- Left wall of a rainproof, floor-standing transformer case. 2,000 a year, outdoors.
- Datum: middle of the lower edge, on the outer face. Sizes in mm.
- Pan: its upturned flange lies inside the panel and has its own threads for M6 screws, at -204, 0 and 204 along the depth, 12.5 high.
- Front and rear covers lie on planes at ±264.6. M6 screws enter them 11.2 in from the outer face, at heights 41, 326 and 611. The covers' full width ends at 624.
- Hood: roof underside at 735.5. Its eaves fall at 52° from ±266 to ±330, with open ends that need closing above the covers. Its end flange laps the panel outside, with M6 screws at ±153, 724.5 high.
- Two vent guards get welded inside, near the top corners.
- Loads: three of the eight screws of each 7 kg cover, and half of a 6.5 kg hood.
- Screws are driven from outside, with no access for nuts. No large dies.

Everything fastens from outside, so the panel has to supply the threads for covers and hood. I punch it from 1.52 mm DC01 on the turret and bend two flanges, 22 deep, that give the covers their seats at ±264.6. Powder goes on after the vent guards are welded.

A thread-forming M6 would find only 1.5 turns in the bare sheet. Each 5.5 pilot therefore gets a drawn collar 1.5 high, which makes three turns. The pan has its own threads, so the three bottom holes are plain, 8 wide.

Above 628, just clear of the covers' full width, the flat widens into ears that reach ±294 and close most of each eave's end. Their upper edges follow the 52° slope. The flanges stop 2 short of the ears, with a relief slot at each bend's end so the sheet doesn't tear. There is also one 8 mm hole low in the panel.

CAD program (FreeCAD, mm):

```python
"""Side panel. Lies on its outer face; origin in the middle of its lower edge."""

from math import cos, radians, sin, tan
import FreeCAD as App
import Part
from FreeCAD import Vector

WIDTH, HEIGHT, OVER_EAVES = 686, 813, 660
DEPTH = 533  # over the covers
SHEET = 1.52  # 16 gauge
SHEET_R = SHEET  # inside the bends of hood, sides and pan
BEND = SHEET + SHEET_R
COVER_T = 1.9
RELIEF = 2  # notch at the end of a bend
SCREW_HOLE, SCREW_PILOT, COLLAR_H = 8, 5.5, 1.5  # an M6 screw rolls three turns of thread into each collar
EAVE, EAVE_ANGLE = 104, 52
HOOD_PLAY = 0.25  # at each end, before the powder
HOOD_TOP_Y = OVER_EAVES / 2 - EAVE * cos(radians(EAVE_ANGLE))
HOOD_SCREW_Y, HOOD_SCREW_DROP = 153, 12.5
FOOT_H = 76
SIDE_X = WIDTH / 2 - SHEET - HOOD_PLAY  # outside of a side panel
FRAME_Y = DEPTH / 2 - COVER_T  # the flanges that the covers lie on
SIDE_FLANGE = 22
EAR_Y, EAR_Z = 294, 704
SIDE_SCREW_YS = (-204, 0, 204)
PAN_SCREW_Z = 88.5
SIDE_HOLE, SIDE_HOLE_Y, SIDE_HOLE_Z = 8, 211, 146
COVER_SCREW_X = 330
COVER_SCREW_ZS = (117, 402, 687)


def edge_flange(length, height):
    """A flange of the case with its bend. The root lies along x, on sheet from z = 0 up; it runs out to +y and turns up."""
    x, k = -length / 2, sin(radians(45))
    outer = Part.Arc(Vector(x, 0, 0), Vector(x, BEND * k, BEND - BEND * k), Vector(x, BEND, BEND)).toShape()
    upright = Part.makePolygon([
        Vector(x, BEND, BEND),
        Vector(x, BEND, height),
        Vector(x, SHEET_R, height),
        Vector(x, SHEET_R, BEND),
    ])
    inner = Part.Arc(Vector(x, SHEET_R, BEND), Vector(x, SHEET_R * k, BEND - SHEET_R * k), Vector(x, 0, SHEET)).toShape()
    end = Part.makeLine(Vector(x, 0, SHEET), Vector(x, 0, 0))
    profile = Part.Wire([outer] + upright.Edges + [inner, end])
    return Part.Face(profile).extrude(Vector(length, 0, 0))


def collar():
    """Drawn out of the sheet round a screw's pilot hole."""
    return make_washer(SCREW_PILOT, SCREW_PILOT + SHEET, COLLAR_H)


def side_outline():
    """The flat of a side panel between its bends: x along the case's depth, y up from its lower edge."""
    angle = radians(EAVE_ANGLE)
    top, crest = HEIGHT - BEND - FOOT_H, HOOD_TOP_Y - BEND * tan(angle / 2)
    root, ear = FRAME_Y - BEND, EAR_Z - FOOT_H
    r = RELIEF / 2
    lower = Part.makePolygon([Vector(root, 0, 0), Vector(root, ear - RELIEF, 0), Vector(root - r, ear - RELIEF, 0)])
    notch = Part.Arc(
        Vector(root - r, ear - RELIEF, 0), Vector(root - RELIEF, ear - r, 0), Vector(root - r, ear, 0)
    ).toShape()
    upper = Part.makePolygon([
        Vector(root - r, ear, 0),
        Vector(EAR_Y, ear, 0),
        Vector(EAR_Y, top - (EAR_Y - crest) * tan(angle), 0),
        Vector(crest, top, 0),
    ])
    half = lower.Edges + [notch] + upper.Edges
    other_half = [e.mirror(Vector(0, 0, 0), Vector(1, 0, 0)) for e in reversed(half)]
    top_edge = Part.makeLine(Vector(crest, top, 0), Vector(-crest, top, 0))
    lower_edge = Part.makeLine(Vector(-root, 0, 0), Vector(root, 0, 0))
    return Part.Wire(half + [top_edge] + other_half + [lower_edge])


def make_washer(bore, outside, t):
    return Part.makeCylinder(outside / 2, t).cut(Part.makeCylinder(bore / 2, t))


root, flange_l = FRAME_Y - BEND, EAR_Z - FOOT_H - RELIEF
flange, ring = edge_flange(flange_l, SIDE_FLANGE), collar()
hood_screws = [(s * HOOD_SCREW_Y, HEIGHT - HOOD_SCREW_DROP - FOOT_H) for s in (-1, 1)]
cover_screws = [(z - FOOT_H, SIDE_X - COVER_SCREW_X) for z in COVER_SCREW_ZS]

side = Part.Face(side_outline()).extrude(Vector(0, 0, SHEET))
flanges = [
    flange.rotated(Vector(0, 0, 0), Vector(0, 0, 1), -90 * s).translated(Vector(s * root, flange_l / 2, 0))
    for s in (-1, 1)
]
side = side.fuse(flanges).removeSplitter()

holes = [Part.makeCylinder(SCREW_HOLE / 2, SHEET, Vector(y, PAN_SCREW_Z - FOOT_H, 0)) for y in SIDE_SCREW_YS]
holes += [Part.makeCylinder(SCREW_PILOT / 2, SHEET, Vector(x, y, 0)) for x, y in hood_screws]
holes.append(Part.makeCylinder(SIDE_HOLE / 2, SHEET, Vector(SIDE_HOLE_Y, SIDE_HOLE_Z - FOOT_H, 0)))
holes += [
    Part.makeCylinder(SCREW_PILOT / 2, 2 * FRAME_Y, Vector(-FRAME_Y, y, z), Vector(1, 0, 0))
    for y, z in cover_screws
]
side = side.cut(holes)

rings = [ring.translated(Vector(x, y, SHEET)) for x, y in hood_screws]
rings += [
    ring.rotated(Vector(0, 0, 0), Vector(0, 1, 0), -90 * s).translated(Vector(s * (FRAME_Y - SHEET), y, z))
    for s in (-1, 1)
    for y, z in cover_screws
]

result = side.fuse(rings)
Part.show(result)
```
